This is the lower, positive electrode of a protein blotter, lying under wet papers of up to 175 x 160 mm and carrying up to 1.2 A in salt buffer, at 4 to 65 °C. It rests on a stiff plastic floor within 210 x 210 mm, tab excluded, and is bonded round the underside of its edge; measured from the centre of that underside, an M4 terminal stud runs front to back at x −87, 7 mm down, and clamps a tab whose front face is at y −106.5, inside a pit 11 mm wide and 11.9 mm deep. Yearly need: 1,000.

A positive electrode in salt buffer dissolves if it is steel, so this one is titanium grade 2 with platinum on the working face. The floor carries the pressing load, so 0.91 mm sheet is enough, and it keeps the titanium's cost down.

The plate is 200 x 200 mm. That leaves 12.5 mm beside the papers and 20 mm before and behind them, and the face has no screw holes to break the platinum.

The tab is part of the same blank, so there is no joint between plate and terminal. It is 9 mm wide and bends down at a 2 mm inside radius, about twice the thickness. The 4.5 mm eye starts 2.75 mm beyond the bend, so it can be laser-cut in the flat. At the eye 4.1 mm² of metal remains, or 0.3 A/mm². The round end stops 11.5 mm down, clear of the pit's bottom. Plating comes last, after bending.

CAD program (FreeCAD, mm):

```python
"""Anode."""

import math
import FreeCAD as App
import Part
from FreeCAD import Vector

FLOOR_Z = 16
SEAT_DEPTH = 0.5
ANODE_T = 0.91
ANODE_X = 200
ANODE_Y = 200
ANODE_BEND_R = 2
PLATE_R, TAB_W = 2, 9
EYE_D = 4.5  # clears the pin's M4 stud
PLATE_HOLE = 5.5  # not used here: this plate has no screw holes
PLUS_X, PLUS_Y, PLUS_Z = -87, -106.5, 8.5
ANODE_Z = FLOOR_Z - SEAT_DEPTH
ANODE = dict(size=(ANODE_X, ANODE_Y), sheet=ANODE_T, tab=(PLUS_X, PLUS_Y), eye_z=PLUS_Z - ANODE_Z, bend_r=ANODE_BEND_R, holes=[])


def bend_centre(sheet, tab, eye_z, bend_r):
    """y and z of the axis that a plate's tab is bent about."""
    return tab[1] + sheet + bend_r, sheet / 2 + math.copysign(sheet / 2 + bend_r, eye_z)


def plate_plan(size, sheet, tab_x, bend_y, holes):
    """A plate and the root of its tab, as far as the bend."""
    plate = Part.makeBox(size[0], size[1], sheet, Vector(-size[0] / 2, -size[1] / 2, 0))
    root = Part.makeBox(TAB_W, -bend_y, sheet, Vector(tab_x - TAB_W / 2, bend_y, 0))
    plate = plate.fuse(root).removeSplitter()
    corners = [e for e in plate.Edges if e.BoundBox.ZLength > sheet / 2 and e.CenterOfMass.y > bend_y + 1]
    plate = plate.makeFillet(PLATE_R, corners)
    for x, y in holes:
        plate = plate.cut(Part.makeCylinder(PLATE_HOLE / 2, sheet, Vector(x, y, 0)))
    return plate


def tab_plan(x, y, root, eye):
    """The round-ended tab from its root to its eye."""
    r = TAB_W / 2
    a, b = Vector(x - r, y, root), Vector(x + r, y, root)
    c, d = Vector(x + r, y, eye), Vector(x - r, y, eye)
    tip = Vector(x, y, eye + math.copysign(r, eye - root))
    edges = [
        Part.LineSegment(a, b).toShape(),
        Part.LineSegment(b, c).toShape(),
        Part.Arc(c, tip, d).toShape(),
        Part.LineSegment(d, a).toShape(),
    ]
    return Part.Face(Part.Wire(edges))


def electrode(size, sheet, tab, eye_z, bend_r, holes):
    """A plate on z = 0 with a tab at its front edge, bent up or down to an eye at eye_z."""
    bend_y, bend_z = bend_centre(sheet, tab, eye_z, bend_r)
    plate = plate_plan(size, sheet, tab[0], bend_y, holes)
    front = min(plate.Faces, key=lambda f: f.CenterOfMass.y)
    bend = front.revolve(Vector(0, bend_y, bend_z), Vector(-eye_z, 0, 0), 90)
    end = tab_plan(tab[0], tab[1], bend_z, eye_z).extrude(Vector(0, sheet, 0))
    end = end.cut(Part.makeCylinder(EYE_D / 2, sheet + 2, Vector(tab[0], tab[1] - 1, eye_z), Vector(0, 1, 0)))
    return plate.fuse(bend).fuse(end).removeSplitter()


result = electrode(**ANODE)
Part.show(result)
```
